Under the head of an exhaust filter, a porous element (55 mm outside, 40 mm bore, 42 mm long with its squeezed foam ends) must be centred and pressed up, yet drop by 3 mm when it clogs. A shoulder screw, 6 mm thick and 40 mm long with a 10 mm head, hangs from the filter head on the element's axis; a spring 10 mm across stands on the screw's head and gives 59 N at 22.4 mm, through a washer 12 mm wide and 1.6 mm thick. Oily gas enters the element's inside through a 10 mm hole 13.9 mm off the axis and must not slip out along the screw, where a 6 x 1.5 mm O-ring is provided. The bowl around is 62.6 mm wide inside, and 3,000 pieces are needed a year.

The screw's head starts only 2 mm above the element's lower end, so the spring has to stand inside the element. I therefore give the retainer a hollow hub that rises 30 mm into it, with a 12.5 mm bore for spring and washer. Its roof lies 26 mm up: 26 - 1.6 - 2 = 22.4 mm, the spring's working length.

The hub is 16 mm across, which keeps it clear of the gas hole, whose near edge is 8.9 mm from the axis. In the roof an 8.5 mm seat squeezes the O-ring by 17% against the screw, so the joint stays tight while the retainer slides.

A 55 mm rim carries the foam end, and a 39.4 mm step with a tapered edge centres the element. Between rim and bowl about 3.8 mm stays open for the cleaned gas.

Every surface is round about one axis, so it is turned from 6061 bar, which needs no tooling of its own.

The part in CadQuery (millimetres):

```python
"""Element retainer."""

import cadquery as cq

ELEMENT_D = 55
RETAINER_T = 8
RETAINER_HUB = 30
RETAINER_ROOF = 26
RETAINER = [(0, RETAINER_HUB), (8, RETAINER_HUB), (8, 4), (19, 4), (19.7, 3), (19.7, 0), (ELEMENT_D / 2, 0), (ELEMENT_D / 2, 0.5 - RETAINER_T), (ELEMENT_D / 2 - 0.5, -RETAINER_T), (0, -RETAINER_T)]

retainer = (
    cq.Workplane("XZ")
    .polyline(RETAINER)
    .close()
    .revolve(360, (0, 0, 0), (0, 1, 0))
    .faces("<Z")
    .workplane()
    .hole(12.5, RETAINER_T + RETAINER_ROOF)
    .faces(">Z")
    .workplane()
    .hole(6.2, 5)
)
recess = cq.Workplane("XY", origin=(0, 0, RETAINER_ROOF)).circle(8.5 / 2).extrude(2)

result = retainer.cut(recess)
```
